- Keeps the inner rings of two ball bearings apart inside a wheel hub.
- Bearings: 17 x 40 x 12 mm, flush with the ends of a hub 72 mm long. Their inner rings are 24.4 mm across outside.
- A 17 mm axle passes through; the hub's bore round the spacer is 35 mm and turns.
- Worst load: in one kind of wheel an M16 axle nut, tightened to 60 N m, clamps the inner rings and this part between them.
- Sealed from dirt by the bearings, but moisture can get in.
- 120 a year.

A nut at 60 N m on an M16 thread clamps with about 60 / (0.2 x 0.016) = 19 kN, and at worst all of it passes through this sleeve. That decides the wall.

The outside must stay under 24.4 mm to touch only the inner rings; I take 22 mm. The bore is 18 mm, which slides freely over the axle. The wall then carries 150 MPa, and the end faces, narrowed by 0.3 mm chamfers, about 213 MPa. Mild steel S235 stands that, though with little to spare, so the nut's torque should be kept to.

The length is 72 - 2 x 12 = 48 mm. It is cut from tube, and both ends are faced on the lathe, since a skewed end would tilt the rings. Zinc plating keeps rust out of the bearings.

The model, in FreeCAD:

```python
"""Short spacer."""

import FreeCAD as App
import Part
from FreeCAD import Vector

SHORT_HUB = 72
WHEEL_BEARING_W = 12
SPACER_D, SPACER_BORE = 22, 18


def sleeve(outside, bore, length, edge=0.3):
    ring = Part.makeCylinder(outside / 2, length)
    ring = ring.cut(Part.makeCylinder(bore / 2, length))
    if edge:
        ring = ring.makeChamfer(edge, [e for e in ring.Edges if isinstance(e.Curve, Part.Circle)])
    return ring


result = sleeve(SPACER_D, SPACER_BORE, SHORT_HUB - 2 * WHEEL_BEARING_W)
Part.show(result)
```
